This lever works a spring-loaded switch on an overhead box. It is pulled from the floor with a hookstick, at one end to switch on and at the other to switch off.

Datum: the switch's axis and the rear face of the lever's hub.

- It swings 90° to the left, starting 32° right of upright.
- The switch needs up to 9.6 N·m. The pull at either end should stay under 130 N.
- Someone may pull 130 N while the switch is jammed.
- Two M5 studs stand at radius 15. In the starting position they lie 15° below horizontal on the right, and opposite. Their lock nuts go on from the front.
- The duct's face is 117 below the axis.
- Padlock parts stand 21 in front of the datum face, and clamp parts near the duct 17.5. The fixed padlock bracket begins 33 left of the axis and 7.5 above it.
- Upward, 230 from the axis is free.

Needed: 3,000 a year, for indoor use.

Each end needs at least 9.6/130 = 74 mm of lever. The lower eye sits at 87 mm, for 110 N before friction. A much longer arm would hit the duct, as its rim already passes 9 mm above it. The upper eye has room, so it sits at 185 mm and needs only 52 N.

One strip of 4 mm S355, 42 mm wide, is laser cut, given four bends, brushed at the edges and zinc plated. The hub stays flat for the nuts. The long arm steps out 26.5 mm and passes over 5 in front of the padlock parts. Its riser has too little room beside them: its corner runs at radius √(21² + 25.5²) = 33.0 mm, and the padlock bracket begins at √(33² + 7.5²) = 33.8 mm. Bending and welding can use up that 0.8 mm, so before the lever is made, the upper left edge of the riser needs a 2 mm bevel, which leaves 2 mm. The short arm steps out further and slopes back by 10°, over the clamp.

A jammed pull twists the long arm's riser: 3 × 130 × 161/(42 × 4²) = 93 MPa of shear, well inside S355. The eyes are 27 mm, for the hookstick. Holes beside the bends are drilled after bending, so they stay round.

The model, in build123d:

```python
"""Handle, drawn with its long arm upright along y, not in the starting position; z points to the front."""

from math import cos, radians, sin
from build123d import *

STRAP = 4
M5_HOLE = 5.5
LEAN = 32
LONG_ARM, HANDLE_W, TIP_W, EYE_D = 185, 42, 36, 27
HUB_HALF, OFFSET = 23.5, 26.5
SHORT_KNEE, SHORT_ARM, SHORT_SLOPE = (-26, 40.5), 62, 10  # the short arm steps out further and slopes back
STUD_R = 15
STUD_ANGLE = -15


def polar(r, angle, centre=(0, 0)):
    return centre[0] + r * cos(radians(angle)), centre[1] + r * sin(radians(angle))


def bent(t, *points, radius=None):
    """Section of a bent sheet from the corners of its middle line; the inside radius is t unless given."""
    with BuildLine() as middle:
        FilletPolyline(*points, radius=radius or 1.5 * t)
    skin = middle.wire().offset_2d(t / 2, side=Side.LEFT, closed=False)
    other = middle.wire().offset_2d(t / 2, side=Side.RIGHT, closed=False)
    ends = [Edge.make_line(skin @ u, min(other @ 0, other @ 1, key=lambda p: (p - skin @ u).length)) for u in (0, 1)]
    face = Face(Wire([*skin.edges(), *other.edges(), *ends]))
    return face if face.normal_at().Z > 0 else -face


def both_sides(*points):
    return [*[(-x, y) for x, y in reversed(points)], *points]


low, high = STRAP / 2, STRAP / 2 + OFFSET
short_eye = polar(SHORT_ARM, 180 + SHORT_SLOPE, SHORT_KNEE)
with BuildPart() as handle:
    with BuildSketch(Plane.YZ):
        add(bent(STRAP, short_eye, SHORT_KNEE, (-HUB_HALF, low), (HUB_HALF, low), (HUB_HALF, high), (LONG_ARM, high)))
    extrude(amount=HANDLE_W / 2, both=True)
    with BuildSketch():
        Polygon(*both_sides((HANDLE_W / 2, -LONG_ARM), (HANDLE_W / 2, HUB_HALF + 8), (TIP_W / 2, LONG_ARM)), align=None)
        for start, d in ((0, M5_HOLE), (90, 4.5)):
            with PolarLocations(STUD_R, 2, STUD_ANGLE + LEAN + start):
                Circle(d / 2, mode=Mode.SUBTRACT)
    extrude(amount=LONG_ARM, mode=Mode.INTERSECT)
    for centre, slope, width in ((short_eye, SHORT_SLOPE, HANDLE_W), ((LONG_ARM, high), 0, TIP_W)):
        with Locations(Location((0, *centre), (slope, 0, 0))):
            Cylinder(width / 2, STRAP)
            Hole(EYE_D / 2, STRAP)  # for a hookstick

result = handle.part
```
